We need a front leg for a motor-driven walking toy, 6,000 a year for both sides together.

The leg rocks on an M3 screw that is fixed in the body; call that pivot the datum. It is 43 mm above the floor. Another M3 screw, 32 mm straight above it, links the leg to a driving arm 3 mm thick. The arm turns on that screw, and the leg has to hold the screw's thread.

The arm swings the leg from 9 degrees (top forward) to 22 degrees (top back). The foot should move at least 20 mm along the floor. Between the body's side plate and the arm there are 4.3 mm for the leg.

Normal loads are below 1 N. When someone grips the foot, the arm pushes with up to 21 N at the upper screw. The robot is used on smooth tables indoors, and is screwed together by pupils.

The 4.3 mm gap and the small load suit 3 mm MDF, cut by laser. The outline is the same on both sides of its centre line, so one piece serves left and right.

The sole lies 42 mm below the pivot. Over 31 degrees that gives 2 x 42 x sin 15.5° = 22 mm of travel. As the leg leans, it rolls on to a corner of its 22 mm sole and reaches about 43 mm, the height of the pivot.

The pivot hole is 3.3 mm, so the screw turns freely. The upper one is 2.4 mm, and there the screw cuts its own thread.

A held foot bends the leg most at the pivot hole. The leg is 12.8 mm wide there, with a section modulus of 81 mm³, so the stress is 21 x 32/81 = 8 MPa, which MDF bears well. Below it the waist narrows to about 12 mm. The upper thread is the weak spot: the arm pulls 3.7 mm from mid-sheet, so the screw presses with 21/9 + 6 x 21 x 3.7/27 = 20 MPa.

The part in OpenSCAD (millimetres):

```openscad
// Front leg.

$fn = 96;

SHEET = 3;
RUNNING_HOLE = 3.3;  // a screw turns in it
PILOT_HOLE = 2.4;  // a screw cuts its own thread in it, and is locked by its friction
EDGE_R = 0.5;  // on the corners of the foot
ROCKER = 32;  // front leg, from its pivot to the top joint
FOOT_DOWN = 42;
FOOT_W = 22;
HIP_UP = 40;
HIP_W = 15;
FRONT_EDGE = [
    [FOOT_W / 2, -FOOT_DOWN, EDGE_R],
    [8, -30, 1],
    [7.2, -29, 2],
    [5.8, -17, 80],
    [HIP_W / 2, 30, 20],
    [HIP_W / 2 - 1, HIP_UP, 6]
];  // x, y, corner radius

ARC_STEPS = 24;  // facets in each rounded corner
eps = 0.01;

function xy(corner) = [corner[0], corner[1]];
function unit(v) = v / norm(v);

// Points of the arc of radius r that rounds corner p, between its neighbours.
function arc(before, p, after, r) =
    let (
        d = unit(p - before),
        e = unit(after - p),
        turn = atan2(cross(d, e), d * e),
        side = sign(turn),
        start = p - d * r * tan(abs(turn) / 2),
        centre = start + side * r * [-d[1], d[0]],
        a = atan2(d[1], d[0]) - side * 90
    )
    [for (i = [0:ARC_STEPS])
        let (b = a + turn * i / ARC_STEPS)
        centre + r * [cos(b), sin(b)]];

// A face through corners [x, y, radius].
module outline(corners) {
    n = len(corners);
    polygon([
        for (i = [0:n - 1])
            each arc(xy(corners[(i + n - 1) % n]), xy(corners[i]),
                     xy(corners[(i + 1) % n]), corners[i][2])
    ]);
}

module hole(d) {
    translate([0, 0, -eps])
        cylinder(d = d, h = SHEET + 2 * eps);
}

edge = concat(
    FRONT_EDGE,
    [for (i = [len(FRONT_EDGE) - 1:-1:0])
        [-FRONT_EDGE[i][0], FRONT_EDGE[i][1], FRONT_EDGE[i][2]]]
);

difference() {
    linear_extrude(height = SHEET)
        outline(edge);
    hole(RUNNING_HOLE);
    translate([0, ROCKER, 0])
        hole(PILOT_HOLE);
}
```
